Air must pass in and out of a wafer box during a flight, but only through a filter disc, 13 mm across and 0.2 mm thick. Two of these parts, face to face, form the capsule that clamps the disc; the box has two capsules, so 400,000 parts a year. Measured from the disc's middle plane, there are 7 mm of room on either side, up to a wall with a hole of 8 mm or more. A rubber sleeve with a 15.6 mm bore grips the capsule's rim and seats against its flat side, 1.5 mm from that plane. Each capsule passes about 2.6 cm³ of air a second; the filter drops 250 Pa at 5 cm/s. It is washed with the box, sees -40 to 60 °C, and may contain no glue.

Without glue, the two halves have to be welded, so both are the same PP moulding and one mould makes them all.

The rim is 16 mm across and 1.5 mm thick, which the sleeve squeezes by 0.2 mm a side. On half its circle stands a bead 0.45 mm high; on the other half runs a groove. Turned over, each part's bead finds the other's groove, centres it, and melts under ultrasound.

Inside the weld a step 0.08 mm deep takes the disc. Two steps leave 0.16 mm for 0.2 mm of filter, so it is pinched by a fifth all round. It stays open over 11.2 mm, or 0.98 cm²: 2.6 cm³/s pass at 2.6 cm/s and cost about 130 Pa.

From there a funnel narrows to a spout with a 5.2 mm bore, which ends 6.7 mm from the middle plane, just short of the wall. Nothing touches the spout's end, so the gate goes there.

The model, in CadQuery:

```python
"""Breather half. A funnel; two are welded rim to rim until they pinch the membrane by a fifth. On half of the rim stands a bead, which finds the other's groove and melts into it."""

import cadquery as cq

SKIN = 2.5
RIB_TOP = -SKIN - 0.1
VENT_Z = -9.5
HALF_D = 16
HALF_T = 1.5
MEMBRANE = (13, 0.2)


def turned(*points, arc=360):
    """A round feature about z from its section (r, z); an arc starts at +x."""
    return cq.Workplane("XZ").polyline(points).close().revolve(arc, (0, 0, 0), (0, 1, 0))


seat, step, top = MEMBRANE[0] / 2 + 0.1, 0.4 * MEMBRANE[1], RIB_TOP - VENT_Z - 0.2
seam = (seat + HALF_D / 2) / 2
half = turned((HALF_D / 2, 0), (HALF_D / 2, HALF_T), (6.2, HALF_T), (4, 3.7), (3.9, top), (2.6, top), (2.7, 3), (5.6, step), (seat, step), (seat, 0))
bead = turned((seam - 0.25, 0), (seam, -0.45), (seam + 0.25, 0), arc=180)
groove = turned((seam - 0.3, 0), (seam - 0.25, 0.2), (seam + 0.25, 0.2), (seam + 0.3, 0), arc=180).rotate((0, 0, 0), (0, 0, 1), 180)

result = half.union(bead).cut(groove)
```
